A jack's handle is two steel tubes that plug together. The larger tube's open end is a bare cut edge that users grip and knock against paintwork, so it needs a cover.

1. The tube is 24 mm outside with a 2 mm wall, and painted.
2. The smaller tube, 19 mm across, slides in and out through the same end and must not catch on the cover.
3. A locking button comes through a hole whose near edge is 23.7 mm from the tube's end. Leave it free for the thumb.
4. The cover goes on by hand at assembly, and must not slip off in use or when the tubes are pulled apart.
5. Expect rain, oil and cold hands.
6. We need 100,000 a year.

A soft sleeve can grip the tube by its own stretch, so it needs neither glue nor a groove. I mould it in TPE.

The bore is 23.4 mm, 0.6 mm under the tube, which stretches it by about 2.5%. The outside is 26 mm, so it adds only about 1 mm all round.

A lip 1.2 mm thick turns in over the cut edge. Its opening is 20.4 mm, slightly wider than the tube's 20 mm bore, so the 19 mm tube passes without rubbing and does not drag the sleeve along. The lip also sets how far the sleeve goes on.

The whole sleeve is 14 mm long and covers 12.8 mm of the tube, well short of the button's hole. A 0.6 mm radius softens the outer edge for the hand.

CAD program (CadQuery, mm):

```python
"""Outer sleeve."""

import cadquery as cq

OUTER_TUBE = (24, 2)
SLEEVE_L, SLEEVE_T, SLEEVE_LIP, SLEEVE_TIGHT, SLEEVE_CLEAR = 14, 1, 1.2, 0.6, 0.2


def turned(*profile):
    """A solid of revolution about z, from (radius, height) corners."""
    return cq.Workplane("XZ").polyline(profile).close().revolve(360, (0, 0, 0), (0, 1, 0))


def sleeve(d, wall):
    r, grip, lip = d / 2 + SLEEVE_T, (d - SLEEVE_TIGHT) / 2, d / 2 - wall + SLEEVE_CLEAR
    end = SLEEVE_L - SLEEVE_LIP
    return (
        turned((lip, -SLEEVE_LIP), (r - 0.1, -SLEEVE_LIP), (r, end), (grip, end), (grip, 0), (lip, 0))
        .faces("<Z")
        .edges(cq.selectors.RadiusNthSelector(-1))
        .fillet(0.6)
    )


result = sleeve(*OUTER_TUBE)
```
